Rear half of a current transformer's case; 100,000 a year. Datum: window axis and seam plane.

- Bar: 30 x 10 mm, flat or upright, twisting 5 degrees at most, or a 23 mm cable; 660 V. Creepage to the coil at least 10 mm.
- Coil: 0.4 kg, 66.7 mm outside, 39.3 mm bore, 17 mm deep from the seam, plus 1.3 mm for foam. 15 g shocks.
- Front shell: 72 x 80 mm at the seam. Sockets 6.6 mm wide, 5.5 deep, at 62.4 x 71 mm. Its tunnel liner is 1.05 mm thick and free outside for 10.4 mm. At the seam the inner 1.2 mm of its wall is cut back 2.4 mm deep, over the middle 58.6 mm of each side and 24.6 mm of the base.
- Four 2.9 mm tapping screws reach 5.3 mm past the seam.
- Two terminals, 21 mm either side, contact faces 47 mm up: legs 10 mm wide, outer faces 7 mm from the seam, notched 2 x 1.5 mm at 39.4 mm up. Each leg pushes sideways with 156 N.
- Saddle skirts: 10 mm wide, 5.3 to 6.1 mm inboard of each terminal's axis, down to 42.8 mm up.
- Cover: rim 56.8 x 31.4 mm, 44 mm up; central boss about 7 mm across, bearing 47 mm up.
- Cover nut: 5.5 mm square, 1.8 thick, top 44.8 mm up, on the seam. Its M3 screw comes down from above and ends 42 mm up.
- Foot slots: 11 x 3 mm, 12 deep, 21 mm either side, 37.3 mm down.
- UL 94 V-0.

Creepage decides the joint. A plain seam through a 2.4 mm tunnel wall gives 2.4 mm, so a sleeve 10 mm long and 1.2 mm thick runs over the front shell's liner. The path becomes about 12 mm.

PC-ABS V0 is injection moulded along the window's axis. The terminal channels and nut pocket open to the seam, and the foot slots and screw wells open to the outer face, so neither needs a slide. Main walls are 2.2 mm with 0.5 degree of draft.

- The window is 31 x 11 mm both ways, so a bar cannot turn far, with a 21 mm square between. The cable passes between the inner corners of these steps, which leave room for 23.7 mm.
- Four ribs stand 0.3 to 0.4 mm off the coil and limit its movement in a shock.
- Rails enter the terminals' notches, and small ribs pinch each leg by 0.1 mm.
- Spigots of 6.2 mm locate the front shell. Their 2.5 mm pilot holes let the screws form their own thread.
- Lips 2 mm high lap the seam along the sides and base.

CAD program (CadQuery, mm):

```python
"""Rear shell."""

import math
import cadquery as cq

WIDTH, HEIGHT, DEPTH = 72, 80, 41
HALF, TOP = DEPTH / 2, HEIGHT / 2
CORNER_R, EDGE_R, DRAFT = 2, 0.8, 0.5
WALL, RIB, ROOT_R = 2.2, 1.2, 0.5
FLOOR = HALF - WALL
WINDOW = [(31, 11), (21, 21), (11, 31)]  # CT window for bar 30x10, flat or upright, or a 23 mm cable
WINDOW_R = 0.4
DECK_W, DECK_D, DECK_LEVEL, DECK_R = 57.2, 32, TOP + 4, 1
BARRIER_W, BARRIER_D, BARRIER_LEVEL, BARRIER_R = 28.6, 28, DECK_LEVEL + 3, 0.6
WELL_D, WELL_PITCH = 6.6, (62.4, 71)
FOOT_W, FOOT_H, SLOT_R, FOOT_X, FOOT_LEVEL = 11, 3, 0.3, 21, -37.3
FOOT_DEPTH = 12  # push-in feet, and a bar holder for a free step of the window, are loose accessories
FIELD_DEPTH = 0.3
FIELDS = [  # x, level, width, height, corner: for the polarity marks
    (-25, 27.3, 5.5, 5, 0.3), (25, 27.3, 5.5, 5, 0.3), (0, -31.6, 18, 9.6, 0.3)]
LIP_T, LIP_H, SIDE_LIP_L, BASE_LIP_L = 1.05, 2, 58, 24
TUNNEL_T, LAP_L, LINER_T, LAP_PLAY = 2.4, 10, 1.05, 0.15  # the tunnel's halves telescope: 12 mm of creepage from bar to coil
LEAD_IN, FLARE = 0.4, 30
SPIGOT_D = 6.2
SPIGOT_H = 5.5
PILOT_D, CLEAR_D = 2.5, 3.4
REAR_SEAT = 6
CORE_BORE = 43.5
CORE_OD = 62.5
CAP_T = 0.6
CAP_PLAY = 0.3
WINDING_T = 1
WRAP_T = 0.2
RING_R, CORE_BUILD = (CORE_OD + CORE_BORE) / 4, (CORE_OD - CORE_BORE) / 2
CAP_W = CORE_BUILD + 2 * (CAP_PLAY + CAP_T)
COIL_R = RING_R + CAP_W / 2 + WINDING_T
CRADLE_R, CRADLE_L, CRADLE_T, CRADLE_H = COIL_R + WRAP_T + 0.3, 12, 1.4, 12  # ribs that keep the coil off the tunnel
TERMINAL_X = 21
PLATE_L = 10
CONTACT_LEVEL = DECK_LEVEL + 3
PLATE_W = 14
NOTCH_DROP, NOTCH_W, NOTCH_DEPTH, NOTCH_R = 7.6, 2, 1.5, 0.5
SEAT_PLAY = 0.2  # at the mouths of the terminals' channels and the nut's pocket
CHANNEL_W = PLATE_L + SEAT_PLAY
CRUSH_R, CRUSH_PITCH, CRUSH = 0.3, 7, 0.1  # ribs that pinch a terminal's legs as the case is screwed shut
SADDLE_T = 0.8
SKIRT_AT, SKIRT_DROP, SKIRT_PLAY = PLATE_L / 2 + 0.25, 4.2, 0.5
RECESS_DEPTH = DECK_LEVEL - CONTACT_LEVEL + SKIRT_DROP + SKIRT_PLAY
SHUT_OFF = 3
NUT_AF, NUT_H = 5.5, 1.8  # DIN 562 M3
POCKET_W, POCKET_H = NUT_AF + SEAT_PLAY, NUT_H + 2 * SEAT_PLAY
CEILING_LEVEL = BARRIER_LEVEL - WALL
SIDES = (-1, 1)


def lean(length, angle=DRAFT):
    return length * math.tan(math.radians(angle))


def downward(block, x, y, z):
    return block.rotate((0, 0, 0), (1, 0, 0), 180).translate((x, y, z))


def rounded(w, h, r):
    return cq.Sketch().rect(w, h).vertices().fillet(r)


def drafted(w, h, r, length, angle=DRAFT):
    """A block with round corners that narrows as it rises."""
    return cq.Workplane("XY").placeSketch(rounded(w, h, r)).extrude(length, taper=angle)


def corner_pins(d, start, end):
    """A drafted pin in each corner, d across at its start."""
    length = abs(end - start)
    pin = cq.Solid.makeCone(
        d / 2, d / 2 - lean(length), length, cq.Vector(0, 0, start), cq.Vector(0, 0, end - start))
    return (
        cq.Workplane("XY")
        .rarray(*WELL_PITCH, 2, 2)
        .eachpoint(lambda loc: pin.moved(loc), True, combine=True)
    )


def tunnel(wall, start, end):
    """The window's stepped shape, larger by a wall at the seam; it narrows from start to end."""
    grow = wall + lean(abs(start))
    steps = cq.Workplane("XY")
    for w, h in WINDOW:
        step = drafted(w + 2 * grow, h + 2 * grow, WINDOW_R - lean(HALF) + grow, abs(end - start))
        steps = steps.union(step.translate((0, 0, start)) if end > start else downward(step, 0, 0, start))
    return steps


def rib(length, thickness, height):
    """A rib that hangs from z = 0, with a lead-in at its free end."""
    blade = drafted(length, thickness, NOTCH_R + lean(height), height)
    return downward(blade.faces(">Z").edges().chamfer(thickness / 6), 0, 0, 0)


def shell_outside(seat, fields):
    """Half the case before it is hollowed: it lies on its seam, with the terminals toward +y."""
    body = drafted(WIDTH, HEIGHT, CORNER_R, HALF).faces(">Z").edges().fillet(EDGE_R)
    for w, level, r, depth in [(DECK_W, DECK_LEVEL, DECK_R, DECK_D), (BARRIER_W, BARRIER_LEVEL, BARRIER_R, BARRIER_D)]:
        step = drafted(w, level, r, depth / 2).faces(">Z").edges().fillet(0.7 * r)
        body = body.union(step.translate((0, level / 2, 0)))
    body = body.cut(tunnel(0, HALF, 0))
    mouth = body.faces(">Z").val().innerWires()[0]
    body = body.newObject(mouth.Edges()).fillet(WINDOW_R)
    body = body.cut(corner_pins(WELL_D, HALF, seat))
    for side in SIDES:
        slot = drafted(FOOT_W, FOOT_H, SLOT_R, FOOT_DEPTH)
        body = body.cut(downward(slot, side * FOOT_X, FOOT_LEVEL, HALF))
    for x, level, w, h, r in fields:
        field = cq.Workplane("XY", origin=(x, level, HALF)).placeSketch(rounded(w, h, r)).extrude(-FIELD_DEPTH)
        body = body.cut(field)
    return body


def shell_room():
    """The hollow of a shell, round its tunnel, corner posts, cradle, foot pockets and nut cage, with a railed channel for each terminal."""
    room = drafted(WIDTH - 2 * WALL, HEIGHT - 2 * WALL, CORNER_R / 2, FLOOR)
    level, depth = DECK_LEVEL - WALL, DECK_D / 2 - WALL
    middle = drafted(2 * (TERMINAL_X - WALL) - CHANNEL_W, level, BARRIER_R, depth)
    room = room.union(middle.translate((0, level / 2, 0)))
    barrier = drafted(BARRIER_W - 2 * WALL, CEILING_LEVEL, BARRIER_R, BARRIER_D / 2 - WALL)
    room = room.union(barrier.translate((0, CEILING_LEVEL / 2, 0)))
    rail = rib(2 * NOTCH_DEPTH + SEAT_PLAY, NOTCH_W + SEAT_PLAY / 2, depth - 2 * LEAD_IN)
    for side in SIDES:
        channel = drafted(CHANNEL_W, level, SLOT_R, depth)
        room = room.union(channel.translate((side * TERMINAL_X, level / 2, 0)))
        for edge in SIDES:
            x = side * TERMINAL_X + edge * CHANNEL_W / 2
            room = room.cut(rail.translate((x, CONTACT_LEVEL - NOTCH_DROP, depth)))
    room = room.cut(tunnel(TUNNEL_T, FLOOR, 0))
    room = room.faces(">Z").edges().fillet(ROOT_R)
    room = room.cut(corner_pins(WELL_D + 2 * (RIB + lean(FLOOR)), FLOOR, 0))
    cradle = rib(CRADLE_L, CRADLE_T, CRADLE_H).translate((CRADLE_R + CRADLE_L / 2, 0, FLOOR))
    for angle in (45, 135, 225, 315):
        room = room.cut(cradle.rotate((0, 0, 0), (0, 0, 1), angle))
    for side in SIDES:
        pocket = drafted(FOOT_W + 2 * RIB, FOOT_H + 2 * RIB, SLOT_R + RIB, FOOT_DEPTH + RIB - WALL)
        room = room.cut(downward(pocket, side * FOOT_X, FOOT_LEVEL, FLOOR))
    level, depth = CEILING_LEVEL - POCKET_H / 2, BARRIER_D / 2 - WALL
    cage = drafted(POCKET_W + 2 * RIB, POCKET_H + 2 * RIB, RIB / 2, DECK_D / 2 - RIB)
    room = room.cut(downward(cage, 0, level, DECK_D / 2 - RIB))
    nut = cq.Workplane("XY", origin=(0, level, 0)).box(
        POCKET_W, POCKET_H, POCKET_W / 2, centered=(True, True, False))
    room = room.union(nut)
    return room.union(drafted(CLEAR_D, POCKET_H, SLOT_R, depth).translate((0, level, 0)))


def shell_seats():
    """Openings on the seam for the sealing screw, the terminals and the saddles' skirts."""
    seats = cq.Workplane("ZX", origin=(0, TOP, 0)).circle(CLEAR_D / 2).extrude(BARRIER_LEVEL - TOP + WALL)
    depth = PLATE_W / 2 + CRUSH_R - CRUSH
    inner, outer = SKIRT_AT + SADDLE_T + SKIRT_PLAY, CHANNEL_W / 2 + lean(depth, SHUT_OFF)
    recess = drafted(inner + outer, 2 * RECESS_DEPTH, ROOT_R, depth, SHUT_OFF)
    for side in SIDES:
        x = side * TERMINAL_X
        seat = (
            drafted(CHANNEL_W, 2 * (WALL + 2 * SLOT_R), SLOT_R, depth)
            .union(drafted(CHANNEL_W + 2 * LEAD_IN, 2 * NOTCH_DROP, 2 * LEAD_IN, 2 * LEAD_IN, FLARE))
            .union(recess.translate((side * (outer - inner) / 2, 0, 0)))
            .translate((x, DECK_LEVEL, 0))
        )
        crush_ribs = (
            cq.Workplane("XZ", origin=(x, DECK_LEVEL, depth))
            .pushPoints([(-CRUSH_PITCH / 2, 0), (CRUSH_PITCH / 2, 0)])
            .circle(CRUSH_R)
            .extrude(1.5 * WALL, both=True)
        )
        seats = seats.union(seat.cut(crush_ribs))
    return seats


def lips(play):
    """The laps of the seam along the sides and the base."""
    inset = WALL - LIP_T / 2
    x = WIDTH / 2 - inset
    sides = (
        cq.Workplane("XY")
        .pushPoints([(-x, 0), (x, 0)])
        .rect(LIP_T + 2 * play, SIDE_LIP_L + 4 * play)
        .extrude(-LIP_H)
    )
    base = (
        cq.Workplane("XY", origin=(0, inset - TOP, 0))
        .rect(BASE_LIP_L + 4 * play, LIP_T + 2 * play)
        .extrude(-LIP_H)
    )
    return sides.union(base)


rear = shell_outside(REAR_SEAT, FIELDS)
rear = rear.cut(shell_room()).cut(shell_seats())
rear = rear.union(lips(0))
rear = rear.union(corner_pins(SPIGOT_D, 0, -SPIGOT_H))
rear = rear.faces("<Z").edges().chamfer(LEAD_IN)
rear = rear.cut(corner_pins(PILOT_D, -SPIGOT_H, REAR_SEAT))
sleeve = tunnel(TUNNEL_T, 0, -LAP_L).cut(tunnel(LINER_T + LAP_PLAY, -LAP_L, 0))
rear = rear.union(sleeve)  # a sleeve over the front shell's tunnel
sleeve_mouth = rear.faces("<Z").val().innerWires()[0]
rear = rear.newObject(sleeve_mouth.Edges()).chamfer(LEAD_IN)

result = rear
```
